Three rails guide a square ram, and small errors in width would make it bind. Something between each side guide block and its wall must take up the difference.

- Guide block: steel body 48 x 42 mm, flat back, four M5 threads on a 32 mm square about its centre.
- Wall: flat seat 46 mm wide across the block, with matching clearance holes.
- Gap between them: nominally 0.5 mm, from 0.4 to 0.6 mm on a given machine.
- Plastic caps extend the block at both ends of its 48 mm body and must not be clamped.
- The fitter changes thickness until the ram runs free.
- Load: up to 1,020 N pressing on one block, besides the screws' clamping.
- Indoors, in oil mist.
- 1,200 a year, six to a machine.

The gap is known only once the ram runs, so the answer is a flat piece that comes in several thicknesses. The outline is the block's steel body, 48 x 42 mm. It supports the whole back and stays off the plastic caps. At 1,020 N the pressure is about 0.5 MPa, so the shim does not settle.

It is laser-cut from rolled 304 strip. The strip is sold in close thicknesses, so no face needs machining, and it does not rust without a coating, which would alter the thickness. One cutting file serves 0.4, 0.5 and 0.6 mm.

Four 5.5 mm holes let the block's own screws hold it, with no fixing of its own. The corners have a 1 mm radius and stay within the 46 mm seat.

CAD program (CadQuery, mm):

```python
"""Block shim."""

import cadquery as cq

CLEARANCE = {3: 3.4, 4: 4.5, 5: 5.5, 6: 6.6, 8: 9, 10: 11, 16: 17}
GUIDE_W = 42
GUIDE_STEEL = 48
GUIDE_HOLES = 32
SHIM_T = 0.5
SHIM_CORNER = 1


shim = (
    cq.Workplane("XY")
    .rect(GUIDE_STEEL, GUIDE_W)
    .extrude(SHIM_T)
    .edges("|Z")
    .fillet(SHIM_CORNER)
    .faces(">Z")
    .workplane(origin=(0, 0, SHIM_T))
    .rarray(GUIDE_HOLES, GUIDE_HOLES, 2, 2)
    .hole(CLEARANCE[5])
)

result = shim
```
